Owners of a robot vacuum have to brush out the filter and free the roller and brushes from wound hair. They get a small hand tool for it, stored on the dust bin under the lid. Datum: robot's middle line, x to the right; heights from the storage recess's floor.

- Rests: two upright plates, 1.8 mm thick, at x −28 and x 29, each with a notch 13.1 mm wide whose floor is 3 mm up.
- Lid: 12.2 mm up.
- Room along x, bristles included: −54 to 54.
- Bristle insert: block 8 x 8.2 x 5.2 mm; the bristles stand out 17 mm along x.
- Cutter: steel blade 9 x 4.4 x 0.3 mm, sharp on one long edge; fingers must not touch it by accident.
- Hand force only, indoor use.
- 60,000 a year.

Three jobs share one grip: brushing, combing hair loose and cutting it. The grip is 83 mm long and 8 mm high, so with bristles it measures 100 mm and lies 1.2 mm under the lid. It is 13 mm wide where it lies in the notches and swells a little in the middle for the fingers.

It is moulded in ABS and hollow from below, with a 1.8 mm roof and sides of 1.7 to 2.7 mm, thickest at the swell; a solid bar would sink. The comb's teeth are solid and up to 3.6 mm thick, so they may sink slightly. A mouth at one end takes the bristle block. At the other end two slots, 1.5 mm wide and 18 mm long, form three comb teeth.

The blade is bonded under the roof. Hair that is still wound on at both ends can't get into a slot that is closed all round, even when combed loose. So a slit leads in through one side wall, over the grip's full height; it is 1.4 mm wide at the top and, for the mould's sake, 2.4 mm at the bottom. The blade's edge stands in it, 1.5 mm from the far side, and a notch of 2.6 x 2 mm in the roof bares the edge from above. A fingertip doesn't fit in there.

The slit severs one side, so the other side and the roof must carry the bristles. A push of 10 N on their tips, 30 mm away, stresses them to about 17 MPa, and ABS yields near 40 MPa. With an opening 7 mm long in the roof it would be over 60 MPa, which is why the notch is short.

From below, the blade lies 6 mm up a hollow 9.4 mm wide, and in an open hollow a child's finger, 5.6 to 8.6 mm thick, would reach it. So a rib crosses the hollow just ahead of the edge. Between this rib and the bristle block there is room for a rod of 5.1 mm at most; a round-tipped one of 5.6 mm stops about 3 mm short of the blade. A soft fingertip reaches further than a rod, so whether small fingers are safe is to be tested. The rib is up to 2.9 mm thick, and the roof may sink slightly over it.

The 0.6 mm rounding along the rest of the hollow's roof would hold the blade's ends 0.3 mm off it, so the corners are square beside the blade.

The model, in FreeCAD:

```python
"""Cleaning tool. A hollow grip with a comb at one end, bristles at the other and a slot for cutting hair.
x is measured from the robot's middle line, y from the tool's own; the storage recess's floor is z = 65."""

import math
import FreeCAD as App
import Part
from FreeCAD import Vector

THIN = 1.8
SHUT_OFF = 3.5
SMALL_COVE = 0.6
SIDES = (1, -1)  # of the tool's middle, along y
TOOL_X = (-32, 51)
TOOL_W = 13
TOOL_Z = (68, 76)


def outline(corners, z, inset=0):
    """A wire at height z through counter-clockwise corners (x, y, radius), its sides moved in by inset."""
    points = [Vector(x, y, z) for x, y, _ in corners]
    bends = []
    for i, (_, _, radius) in enumerate(corners):
        before = (points[i] - points[i - 1]).normalize()
        after = (points[(i + 1) % len(points)] - points[i]).normalize()
        turn = math.atan2(before.cross(after).z, before.dot(after))
        inward = Vector(-before.y - after.y, before.x + after.x, 0)
        corner = points[i] + inward * (inset / (1 + before.dot(after)))
        if radius:
            radius -= math.copysign(1, turn) * inset
            reach = radius * math.tan(abs(turn) / 2)
            depth = radius / math.cos(turn / 2) - radius
            middle = corner + (after - before).normalize() * depth
            bends.append((corner - before * reach, middle, corner + after * reach))
        else:
            bends.append((corner,))
    edges = []
    for i, bend in enumerate(bends):
        edges.append(Part.LineSegment(bends[i - 1][-1], bend[0]).toShape())
        if len(bend) == 3:
            edges.append(Part.Arc(*bend).toShape())
    return Part.Wire(edges)


def rect(x0, x1, y0, y1, radius=0):
    return [(x0, y0, radius), (x1, y0, radius), (x1, y1, radius), (x0, y1, radius)]


def plate(size, at=(0, 0)):
    """A rectangle by its size and middle."""
    x, y = size[0] / 2, size[1] / 2
    return rect(at[0] - x, at[0] + x, at[1] - y, at[1] + y)


def slab(corners, z0, z1, lean):
    """The outline raised from z0 to z1; its sides draw in by lean degrees on the way."""
    inset = abs(z1 - z0) * math.tan(math.radians(lean))
    return Part.makeLoft([outline(corners, z0), outline(corners, z1, inset)], True, True)


def level(shape, z):
    """The edges that lie at a height."""
    return [edge for edge in shape.Edges if abs(edge.CenterOfMass.z - z) < 1e-4]


def eased(solid, z, radius):
    """The solid with its edges at a height rounded: as a room that is cut, it leaves no notch."""
    return solid.makeFillet(radius, level(solid, z))


def tool_mouth():
    """The bed of the bristles."""
    return slab(plate((10, 8.4), (TOOL_X[0] + 3.5, 0)), TOOL_Z[1] - THIN, TOOL_Z[0], -SHUT_OFF)


(x0, x1), (low, high), half = TOOL_X, TOOL_Z, TOOL_W / 2
flank = [(x0, half, 1.5), (x0 + 18, half, 30), (x0 + 34, half + 1, 60), (x1 - 28, half, 30), (x1, half - 0.5, 1.5)]
grip = [*((x, -y, r) for x, y, r in flank), *reversed(flank)]
tool = eased(slab(grip, low, high, 1), high, 0.7)
# The hollow is parted by a rib that keeps fingers off the blade, and is square where the blade lies
tool = tool.cut([
    eased(slab(rect(x0 + 15.6, x1 - 21, THIN - half, half - THIN, 1), low, high - THIN, 1), high - THIN, SMALL_COVE),
    tool_mouth(),
    slab(rect(x0 + 2, x0 + 12.9, THIN - half, half - THIN), low, high - THIN, 1),
    *(slab(rect(x1 - 18, x1 + 1, side * 2 - 0.75, side * 2 + 0.75, 0.6), low, high, -1) for side in SIDES),
    slab(rect(x0 + 10, x0 + 13.3, 2, 4, 0.6), high - THIN, high, 0),  # bares the blade's edge
    slab(rect(x0 + 12.6, x0 + 14, 1.5, half + 1), high, low, -SHUT_OFF),  # lets hair in from the side
])

result = tool.removeSplitter()
Part.show(result)
```
